Four of these hold the belly plate of a small wheeled machine at a fixed distance under its deck, so 1,600 are needed a year. The deck is 4 mm thick with its underside 112 mm above the ground; the belly plate is 1.5 mm thick with its upper face at 31.5 mm. Both have a 5.5 mm hole on the post's axis, and both must come off separately. The plate and its equipment weigh under 1 kg, but if the machine grounds on a kerb, one post may take its whole weight of 170 N in compression, and is to stand 220 N. The space is open to damp air from the court.

The two plates fix the length: 112 − 31.5 = 80.5 mm. Each end needs its own thread, so that the belly plate comes off while the post stays on the deck.

I cut the post from 10 mm bright bar in 6061 and tap it M5, 12 mm deep, at both ends. A 12 mm screw through the deck engages 8 mm, and a 10 mm screw through the belly plate 8.5 mm, so neither reaches the bottom of its hole.

The smallest loaded area is the end face, inside its chamfer and round the sheet's hole: a ring of 9.2 mm outside and 5.5 mm inside with 43 mm². The required 220 N puts 220/43 = 5.1 MPa on it, which is negligible. The diameter gives 2.5 mm of wall round the thread and a broad face against each sheet. The 0.4 mm chamfers keep burrs off those faces. Bare aluminium stands the damp.

The model, in CadQuery:

```python
"""Post. Its z = 0 is its lower end, on the belly plate's upper face, 31.5 above the ground."""

import cadquery as cq

DECK_Z = 112
BELLY_Z, BELLY_T = 30, 1.5
POST_D, POST_L, POST_TAP = 10, DECK_Z - BELLY_Z - BELLY_T, (5, 12)


def make_tapped_rod(d, length, thread, depth):
    """A round rod, tapped at both ends."""
    return (
        cq.Workplane("XY")
        .circle(d / 2)
        .extrude(length)
        .edges("%CIRCLE")
        .chamfer(0.4)
        .faces(">Z")
        .workplane()
        .hole(thread, depth)
        .faces("<Z")
        .workplane()
        .hole(thread, depth)
    )


result = make_tapped_rod(POST_D, POST_L, *POST_TAP)
```
